- Front plate of a torch carriage that rolls on a tube 100 mm high. Datum: tube mid-height and carriage middle. Its back is 3 mm ahead of the tube.
- Ø28 rollers on M8 axles: two at ±72, 64 above; two at ±54, 64 below, which must be pressed up to remove play.
- Ø28 side rollers on upright axles, 14 ahead of the tube: at ±108, 36 to 45 above; at ±87, 36 to 45 below.
- Decks join its back 53 to 59 above (112 wide) and below (76 wide).
- A torch lift, 84 wide, lies flat on the front on four M6 screws at ±10, 40 above and 72 below.
- The lift covers an M6 spring screw 12 left, 83 above, pulling 85 N.
- Load: 200 N horizontally at the torch tip, 292 below.
- 100 a year.

Four rollers, two decks and the lift meet at this plate. It is laser-cut from 6 mm S235, drilled and tapped, then welded to its decks and powder coated with them.

The upper axles have plain 9 mm holes and set the height. The lower ones have upright slots 11 × 8.4, so those rollers can be pushed against the tube and clamped.

The sides taper from 88 mm half-width at the top of the tube to 68 at the bottom. This leaves about 3 mm to the lower side rollers; straight sides at 88 would run into them.

A tongue rises to 95 mm for the spring screw. Its hole is countersunk, because a raised head would hold the lift off the plate.

A 200 N pull forward at the tip acts 332 mm below the upper lift screws. Over the 112 mm spacing it puts 593 N on the lower pair, which M6 threads 6 mm deep carry easily.

The model, in OpenSCAD:

```openscad
// Carriage plate.

$fn = 96;

SIDES = [-1, 1];
PLATE = 6;
CLEAR_6 = 6.6;  // ISO 273 medium clearance holes
CLEAR_8 = 9;
COUNTERSINK_6 = 13.5;
TUBE_H = 100;
BEAM_Z = 1055;
ROLLER_D = 28;
TRUCK_GAP = 3;
DECK_IN = TUBE_H / 2 + TRUCK_GAP;
DECK_OUT = DECK_IN + PLATE;
WEB_OUT = -TRUCK_GAP - PLATE;
ROLLER_Z = TUBE_H / 2 + ROLLER_D / 2;
TOP_ROLLER_X = 72;
BOTTOM_ROLLER_X = 54;
WEB_TOP_HALF = 88;
WEB_BOTTOM_HALF = 68;
WEB_BOTTOM = -80;
EAR = 14;
ROLLER_SLOT = [11, 8.4];  // a washer covers it on each face
CARRIAGE_TOP = 95;
MOTOR_X = -12;
DRIVE_Z = DECK_OUT + 0.1;
TENSION_Z = DRIVE_Z + 24;
LIFT_W = 84;
LIFT_SCREWS = [for (s = SIDES, z = [983, 1095]) [s * 10, z]];
eps = 0.01;

function unit(v) = v / norm(v);

// The points of the arc that rounds corner p between its neighbours a and b.
function rounded(a, p, b, radius) =
    let (
        u = unit(a - p),
        v = unit(b - p),
        half = acos(u * v) / 2,
        centre = p + unit(u + v) * radius / sin(half),
        first = p + u * radius / tan(half) - centre,
        start = atan2(first.y, first.x),
        turn = sign(u.y * v.x - u.x * v.y) * (180 - 2 * half),
        steps = ceil($fn * abs(turn) / 360)
    )
    [for (i = [0:steps]) centre + radius * [cos(start + turn * i / steps), sin(start + turn * i / steps)]];

// A flat shape through corners [x, y, radius]; radius 0 is a sharp corner.
module outline(corners) {
    n = len(corners);
    xy = [for (c = corners) [c.x, c.y]];
    polygon([
        for (i = [0:n - 1])
            each corners[i].z > 0
                ? rounded(xy[(i + n - 1) % n], xy[i], xy[(i + 1) % n], corners[i].z)
                : [xy[i]]
    ]);
}

// The corners of a shape that is symmetric about x = 0, from those of its right half.
function both_halves(corners) = concat(
    corners,
    [for (i = [len(corners) - 1:-1:0]) [-corners[i].x, corners[i].y, corners[i].z]]
);

module slot(size) {
    hull()
        for (s = SIDES)
            translate([0, s * (size[0] - size[1]) / 2])
                circle(d = size[1]);
}

// A countersunk hole along +y, from a face at y = 0.
module countersunk_hole(d, sink_d) {
    rotate([-90, 0, 0]) {
        translate([0, 0, -eps])
            cylinder(h = PLATE + 2 * eps, d = d);
        translate([0, 0, -eps])
            cylinder(h = (sink_d - d) / 2 + eps, r1 = sink_d / 2 + eps, r2 = d / 2);
    }
}

// The upright plate of a truck, with the corners of its upper right part.
module truck_web(top) {
    difference() {
        translate([0, -TRUCK_GAP, 0])
            rotate([90, 0, 0])
                linear_extrude(PLATE)
                    difference() {
                        outline(both_halves(concat([
                            [WEB_BOTTOM_HALF, WEB_BOTTOM, 6],
                            [WEB_BOTTOM_HALF, -TUBE_H / 2, 0],
                            [WEB_TOP_HALF, TUBE_H / 2, 0]
                        ], top)));
                        for (s = SIDES) {
                            translate([s * TOP_ROLLER_X, ROLLER_Z])
                                circle(d = CLEAR_8);
                            translate([s * BOTTOM_ROLLER_X, -ROLLER_Z])  // slots take out the play
                                slot(ROLLER_SLOT);
                        }
                    }
        translate([MOTOR_X, WEB_OUT, TENSION_Z])  // the drive's tension screw
            countersunk_hole(CLEAR_6, COUNTERSINK_6);
    }
}

module plate() {
    difference() {
        truck_web([
            [WEB_TOP_HALF, ROLLER_Z + EAR, 10],
            [LIFT_W / 2, ROLLER_Z + EAR, 6],
            [LIFT_W / 2 - 10, CARRIAGE_TOP, 6]
        ]);
        for (p = LIFT_SCREWS)
            translate([p.x, WEB_OUT - eps, p.y - BEAM_Z])
                rotate([-90, 0, 0])
                    cylinder(h = PLATE + 2 * eps, d = 6);
    }
}

plate();
```
